Please design the magnetic core for a small flat coil that tilts a magnet. It strengthens the field through the winding.

The coil is the datum. It is 6 mm long, with a window of 4.8 x 1.1 mm right through it, lined by bare enamelled wire of 0.07 mm. The core goes in from one end and must find its own position along the coil. It may stand up to 1 mm out of either end. A 5 mm magnet cube hangs centred over the coil's flat side, 0.8 to 1.4 mm away, and should be pulled evenly toward both ends.

Most of these cores ride on the moving arm, and their pull loads its pivots, so keep both its weight and that pull low. Forty a year, for a dry room.

This is a flat part with a small yearly number, so I laser-cut it from 1 mm DC01. That is low-carbon steel: magnetically soft, and easy to buy as sheet. Tumbling takes off the burrs that would cut the enamel, and blackening protects the steel.

The bar is 4.7 mm wide and 1 mm thick, which leaves 0.05 mm for glue all round. It is 7.5 mm long and stands 0.75 mm out of each end. One end is a head, 5.3 mm wide, that stops on the coil 0.25 mm beyond the window on each side. The corners have a 0.3 mm radius, which leads the nose in.

An opening of 5.3 x 2.7 mm inside the coil removes two fifths of the iron and eases the pull on the pivots. I expect no loss of torque from it, but that needs a test. It sits 0.2 mm toward the nose, a shift meant to even out the pull toward both ends, which needs a test too.

CAD program (CadQuery, mm):

```python
"""Yoke."""

import cadquery as cq

COIL_L = 6
YOKE_W, YOKE_T, YOKE_L = 4.7, 1, 7.5
YOKE_CORNER = 0.3  # leads it into the coil
YOKE_HEAD_W = 5.3  # its head stops on the end of the coil where it goes in
OPENING_L, OPENING_W, OPENING_CORNER = 5.3, 2.7, 0.5
OPENING_X = 0.2  # makes up for the head, so that the yoke pulls evenly

head = (
    cq.Workplane("XY", origin=(-YOKE_L / 2, 0, 0))
    .box((YOKE_L - COIL_L) / 2, YOKE_HEAD_W, YOKE_T, centered=(False, True, False))
)
opening = (
    cq.Workplane("XY", origin=(OPENING_X, 0, 0))
    .box(OPENING_L, OPENING_W, YOKE_T, centered=(True, True, False))
    .edges("|Z")
    .fillet(OPENING_CORNER)
)
yoke = (
    cq.Workplane("XY")
    .box(YOKE_L, YOKE_W, YOKE_T, centered=(True, True, False))
    .union(head)
    .edges("|Z and (<X or >X)")
    .fillet(YOKE_CORNER)
    .cut(opening)
)

result = yoke
```
